This is the face of a console's lid, and it carries the screen. Datum, lid shut: x forward from the console's rear panel, y right, z up.

- Keycaps below reach z 21.4.
- Shell around it: inner faces x 328.7, 691.8, y ±217.2. M3 countersunk screws at z 31: front y ±101, rear y 0, ±190.
- LCD panel 254.6 x 430.4 x 10.5 mm, centred at x 554, front at z 26, picture 230 x 410 mm. M3 side threads at x 464 and 644, z 31. Keep dust out.
- Keypad: 20 x 106 mm visible, centred 390/−75.
- Boards at z 28, M3 fixings at x 371.5/408.5, y −105/−45 and x 359/411, y 44/136.
- Hinges need |y| 137 to 169 open to x 342, and |y| 158 to 162 to x 366.
- Cable entry: rear, y −80, 40 mm wide.
- Handle screw heads: y ±61, z 33.
- 3,000 a year.

Width decides the sheet. Panel and shell leave 2 mm a side, so I use 1 mm steel with 0.5 mm of play on each face. It is galvanised, turret punched, folded into a tray and powder coated.

The face lies at z 23, 1.6 mm above the keys. Its window is 231.5 x 411 mm, just larger than the picture. The 2 mm between face and panel takes a squeezed foam strip against dust.

Walls 12.5 mm high take the side screws. The panel hangs on four countersunk screws. In 1 mm sheet their heads stand 0.2 mm proud, which the gap to the shell absorbs. The shell's screws go into extruded collars, since 1 mm of sheet holds too little thread.

Eight 4.2 mm holes take clinched standoffs for the boards, so no screw shows on the face. The rear edge is cut away for the hinges and, 8 mm deep, for the cable; the front wall, for the handle's screws.

The model, in FreeCAD:

```python
"""Bezel."""

import math

import FreeCAD as App
import Part
from FreeCAD import Vector

SIDES = (1, -1)  # right, left
FRONT = Vector(1, 0, 0)
REAR = Vector(-1, 0, 0)
LENGTH = 693
HEIGHT = 43.4
PLAY = 0.5  # a side, between sheets that nest: two coats of paint and the scatter of two bends
HARNESS_Y = -81
LID_X, LID_Z, SHELL_T, BEZEL_T = (327.5, LENGTH), 23, 1.2, 1
PANEL = (254.6, 430.4, 10.5)
PICTURE = (231.5, 411)
PANEL_X = 554
BEZEL_HALF = PANEL[1] / 2 + PLAY + BEZEL_T
BEZEL_X, LID_NOTCH = (LID_X[0] + SHELL_T + PLAY, LID_X[1] - SHELL_T - PLAY), (HARNESS_Y + 1, 40, 8)  # notch: its middle, width and depth in the bezel
KEYPAD_AT = (390, -75)
KEYPAD_WINDOW = (20, 106)
BUTTON_HOLES = [(x, y) for x in (-18.5, 18.5) for y in (-30, 30)]
SCALER_AT = (385, 90)
SCALER_PITCH = (52, 92)
HANDLE_Z = 33
HANDLE_PITCH = 122
HINGE_X = 335
HINGE_Y = 160


def seat(point, up):
    """The place of a fastener: its bearing face at point, its own z along up."""
    return Vector(*point), Vector(*up)


def corners(centre, pitch):
    return [(centre[0] + i * pitch[0] / 2, centre[1] + j * pitch[1] / 2) for i in SIDES for j in SIDES]


LID_POSTS = [(KEYPAD_AT[0] + x, KEYPAD_AT[1] + y) for x, y in BUTTON_HOLES] + corners(SCALER_AT, SCALER_PITCH)
LID_SCREWS = [seat((x, y, 31), up) for x, up, ys in ((LID_X[1], FRONT, (101, -101)), (LID_X[0], REAR, (190, 0, -190))) for y in ys]
PANEL_SCREWS = [seat((PANEL_X + x, s * BEZEL_HALF, 31), (0, s, 0)) for s in SIDES for x in (-90, 90)]


def block(x, y, z):
    """A box between limits on each axis."""
    return Part.makeBox(
        abs(x[1] - x[0]), abs(y[1] - y[0]), abs(z[1] - z[0]),
        Vector(min(x), min(y), min(z)),
    )


def fold(corner, legs, span, t):
    """A right-angle bend of inside radius t: its outside corner and two legs, extruded along span."""
    a, b = legs[0].Length, legs[1].Length
    i, j = legs[0] / a, legs[1] / b

    def at(u, v):
        return corner + i * u + j * v

    outer = 2 * t - 2 * t * math.sqrt(0.5)
    inner = 2 * t - t * math.sqrt(0.5)
    edges = [
        Part.LineSegment(at(a, 0), at(2 * t, 0)),
        Part.Arc(at(2 * t, 0), at(outer, outer), at(0, 2 * t)),
        Part.LineSegment(at(0, 2 * t), at(0, b)),
        Part.LineSegment(at(0, b), at(t, b)),
        Part.LineSegment(at(t, b), at(t, 2 * t)),
        Part.Arc(at(t, 2 * t), at(inner, inner), at(2 * t, t)),
        Part.LineSegment(at(2 * t, t), at(a, t)),
        Part.LineSegment(at(a, t), at(a, 0)),
    ]
    return Part.Face(Part.Wire([e.toShape() for e in edges])).extrude(span)


def tray(x, half, floor, rim, t):
    """A floor with four walls that end at the given height; the end walls close the corners."""
    wall = Vector(0, 0, rim - floor)
    parts = []
    for s in SIDES:
        corner = Vector(x[0] + 2 * t, s * half, floor)
        parts.append(fold(corner, (Vector(0, -s * half, 0), wall), Vector(x[1] - x[0] - 4 * t, 0, 0), t))
    for end, s in ((x[0], 1), (x[1], -1)):
        corner = Vector(end, 2 * t - half, floor)
        parts.append(fold(corner, (Vector(s * 3 * t, 0, 0), wall), Vector(0, 2 * half - 4 * t, 0), t))
        parts.append(block((end, end + s * t), (-half, half), (floor + 2 * t, rim)))
    return parts[0].multiFuse(parts[1:]).removeSplitter()


def holes(body, points, d, depth=3):
    tools = [Part.makeCylinder(d / 2, 2 * depth, Vector(x, y, LID_Z - depth)) for x, y in points]
    return body.cut(tools)


def sink_size(t):
    """Rim and hole of the countersink for an M3 head; in 1 mm sheet the head stands 0.2 proud."""
    return {1: (5, 3.6), 1.2: (5.4, 3.7), 1.5: (5.4, 3.4)}[t]


def countersinks(body, places, t):
    d, hole = sink_size(t)
    for point, up in places:
        body = body.cut(Part.makeCylinder(hole / 2, t + 0.01, point, -up))
        body = body.cut(Part.makeCone(d / 2, 0, d / 2, point, -up))
    return body


def collar_height(t):
    return 1.1 if t == 1 else 1.2


def collars(body, places, under, t, d=3):
    """Extruded and tapped collars in a sheet whose near face lies so far under each screw's seat."""
    for point, up in places:
        tip = point - up * (under + t + collar_height(t))
        body = body.fuse(Part.makeCylinder((d + t) / 2, collar_height(t), tip, up))
        body = body.cut(Part.makeCylinder(d / 2, collar_height(t) + t, tip, up))
    return body


t, x, z, (y, wide, deep) = BEZEL_T, BEZEL_X, (LID_Z, HEIGHT), LID_NOTCH
bezel = tray(x, BEZEL_HALF, LID_Z, LID_Z + 12.5, t)
for (cx, cy), (w, h) in (((PANEL_X, 0), PICTURE), (KEYPAD_AT, KEYPAD_WINDOW)):
    bezel = bezel.cut(block((cx - w / 2, cx + w / 2), (cy - h / 2, cy + h / 2), (LID_Z - t, LID_Z + t)))
for s in SIDES:
    bezel = bezel.cut(block((x[0], HINGE_X + 7), (s * (HINGE_Y - 23), s * (HINGE_Y + 9)), z))
    bezel = bezel.cut(block((x[0], HINGE_X + 31), (s * (HINGE_Y - 2), s * (HINGE_Y + 2)), z))
    bezel = bezel.cut(block((x[1] - t, x[1]), (s * (HANDLE_PITCH / 2 - 5), s * (HANDLE_PITCH / 2 + 5)), (HANDLE_Z - 4, HEIGHT)))
bezel = bezel.cut(block((x[0], x[0] + deep), (y - wide / 2, y + wide / 2), z))
bezel = holes(bezel, LID_POSTS, 4.2)
bezel = countersinks(bezel, PANEL_SCREWS, t)
bezel = collars(bezel, LID_SCREWS, SHELL_T + PLAY, t)

result = bezel.removeSplitter()
Part.show(result)
```
